- The top and front wall of a barn robot's manure blade. The rest of the blade is built onto it.
- Datum: middle of the front face, at floor level. Distances run rearward, to each side, and up.
- A rubber strip is held behind the front wall by nine M8 screws, 100 mm apart and 46 mm up. The wall should end about 20 mm above the floor.
- A beam 60 by 30 mm is welded underneath, from 26 to 86 mm back, with its top 104 mm up.
- End walls of 6 mm sheet are welded underneath. Each runs from an end of the front wall toward the wing pivot, swept back by 39°.
- Wing pivots: M8 countersunk screws at 104 back, 555 aside.
- Wing stops, M8: 116 back, 595 aside, and 126 back, 626 aside.
- Spring post, M8: 98 back, 165 aside. Sensor, M8: 104 back, 443 and 474 aside.
- A yoke 52 mm wide rises behind the beam, with a 4 mm cable on each side.
- Push: 700 N at 46 mm up. Cows touch the edges.
- 300 a year.

Top and front wall are one piece of 6 mm sheet with a single bend, so no weld seam lies along the scraping front. 304 suits it, because manure and grit would rub a coating away.

The wall is 858 mm long and reaches down to 22 mm. If a stone puts the whole 700 N on 100 mm of its lower edge, the bend sees 700 × 85 = 60 N m on a modulus of 600 mm³, or 99 MPa; 304 yields at about 210. The inside radius is 9 mm, one and a half times the thickness.

At each end the top widens into a lobe that covers the pivot and both stops. The outermost stop sits 626 mm from the middle and the plate ends at 645 mm. The lobes' outer corners have radii of 30 to 70 mm, because legs brush against them. One corner of each lobe has less room: it lies beside the 6 mm relief slot at the end of the bend, whose side is only 25 mm long. This corner stands 2 mm ahead of the wall, where a radius of 3 mm could catch a leg, so it is rounded to 10 mm.

A notch 68 mm wide, cut forward to the beam, lets the yoke and cables rise. The outline is laser-cut. Screw holes in the wall and countersinks are drilled, and the edges are brushed.

The part in build123d (millimetres):

```python
"""Blade plate. x runs rearward, with the front face at x = -554; y = 0 is the middle, z = 0 the floor."""

from math import cos, radians, sin
from build123d import *

LEFT, RIGHT = SIDES = -1, 1
PX = (1, 0, 0)
UP = (0, 0, 1)
EDGE_BREAK = 0.3


def sind(a):
    return sin(radians(a))


def cosd(a):
    return cos(radians(a))


def polar(r, a, about=(0, 0)):
    return about[0] + r * cosd(a), about[1] + r * sind(a)


SHAFT_WAY = 68
BLADE_Z, BLADE_T, BLADE_R, BLADE_FRONT, BLADE_BACK, BLADE_END, EDGE_Z = 110, 6, 9, -554, -430, 645, 22
UNDER_Z = BLADE_Z - BLADE_T
PIVOT_X, PIVOT_Y, PIVOT_SINK = -450, 555, 18
RETURN = 129
RETURN_LONG = (BLADE_FRONT + BLADE_T - PIVOT_X - BLADE_T / 2 * sind(RETURN)) / cosd(RETURN)
FLANGE_Y = PIVOT_Y - RETURN_LONG * sind(RETURN) + BLADE_T / 2 * cosd(RETURN)
STRIP_BOLT_Z = 46
STRIP_BOLTS = range(-400, 401, 100)
BEAM = (60, 30, 3)
BEAM_X = -498
BEAM_BACK = BEAM_X + BEAM[0] / 2
SENSOR_BOLTS = [(PIVOT_X, 443), (PIVOT_X, 474)]
POST_BEARING = 287
POST_RS = (42, 74)
ANCHOR = (-456, 165)


def at(point, z_dir=UP, x_dir=None):
    return Plane(point, x_dir=x_dir, z_dir=z_dir).location


def outline(*corners):
    """A closed outline through (x, y) or (x, y, corner radius)."""
    with BuildSketch(mode=Mode.PRIVATE) as sketch:
        Polygon(*[c[:2] for c in corners], align=None)
        for x, y, r in (c for c in corners if len(c) == 3):
            fillet(sketch.vertices().sort_by_distance((x, y, 0))[0], r)
    face = sketch.sketch.face()
    return Sketch([face if face.normal_at().Z > 0 else -face])


def bent(points, t, r):
    """The section of a strip t thick that lies to the left of the points, with bends of inside radius r."""
    p = [Vector(*q) for q in points]
    left = [Vector(UP).cross(b - a).normalized() for a, b in zip(p, p[1:])]
    xy = lambda v: (v.X, v.Y)
    near, far = [xy(p[0])], [xy(p[0] + left[0] * t)]
    for q, a, b in zip(p[1:-1], left, left[1:]):
        inner, turns_left = q + (a + b) * (t / (1 + a.dot(b))), a.cross(b).Z > 0
        near.append((q.X, q.Y, r + t * turns_left))
        far.append((inner.X, inner.Y, r + t * (not turns_left)))
    return outline(*near, xy(p[-1]), xy(p[-1] + left[-1] * t), *far[::-1])


def holes(d, points, way, depth):
    with Locations(*[at(p, way) for p in points]):
        Cylinder(d / 2, depth, align=(Align.CENTER, Align.CENTER, Align.MIN), mode=Mode.SUBTRACT)


def level(spots, z):
    return [(x, y, z) for x, y in spots]


CLEAR = {3: 3.4, 4: 4.5, 5: 5.5, 6: 6.6, 8: 9, 10: 11}


def creases(part, where=lambda p: True):
    """The edges of a solid at which two faces meet at an angle."""
    faces = {}
    for face in part.faces():
        for edge in face.edges():
            faces.setdefault(edge, []).append(face)
    return [e for e, f in faces.items() if len(f) == 2 and where(e @ 0.5) and f[0].normal_at(e @ 0.5).dot(f[1].normal_at(e @ 0.5)) < 0.995]


def break_edges(part, t, size, form=chamfer):
    """Breaks the cut edges along both faces of a sheet t thick; size 0 leaves them as the laser does."""
    if size:
        form([e for e in creases(part) if abs(e.length - t) > 0.05], size)


def mirrored(spots):
    return [(x, s * y) for s in SIDES for x, y in spots]


def from_pivot(r, bearing, aside=0):
    """A point of the blade's right half, by its distance and bearing from the right wing's pivot, and a step square to that line."""
    x, y = polar(aside, bearing - 90, polar(r, bearing))
    return PIVOT_X + x, PIVOT_Y - y


STOP_POSTS = [from_pivot(r, POST_BEARING) for r in POST_RS]
edge = EDGE_BREAK

bend = BLADE_FRONT + BLADE_T + BLADE_R
half = [(bend, FLANGE_Y), (bend + BLADE_T + 2, FLANGE_Y, 2.9), (bend + BLADE_T + 2, FLANGE_Y + BLADE_T, 2.9), (BLADE_FRONT - 2, FLANGE_Y + BLADE_T, 10), (BLADE_FRONT - 6, 540, 60),
        (-588, 595, 40), (-580, BLADE_END, 30), (-385, BLADE_END, 50), (-380, 540, 70), (BLADE_BACK, 492, 20),
        (BLADE_BACK, SHAFT_WAY / 2, 5), (BEAM_BACK, SHAFT_WAY / 2, 4)]
with BuildPart() as plate:
    extrude(Pos(0, 0, UNDER_Z) * outline(*half, *[(c[0], -c[1], *c[2:]) for c in half[::-1]]), BLADE_T)
    extrude(Plane.XZ * bent([(bend + 1, BLADE_Z), (BLADE_FRONT, BLADE_Z), (BLADE_FRONT, EDGE_Z)], BLADE_T, BLADE_R), FLANGE_Y, both=True)
    break_edges(plate.part, BLADE_T, edge)
    holes(CLEAR[8], [(BLADE_FRONT, y, STRIP_BOLT_Z) for y in STRIP_BOLTS], PX, BLADE_T)
    holes(CLEAR[8], level(mirrored([*STOP_POSTS, *SENSOR_BOLTS, ANCHOR]), UNDER_Z), UP, BLADE_T)
    with Locations(*level(mirrored([(PIVOT_X, PIVOT_Y)]), BLADE_Z)):
        CounterSinkHole(CLEAR[8] / 2, PIVOT_SINK / 2, BLADE_T, 90)

result = plate.part
```
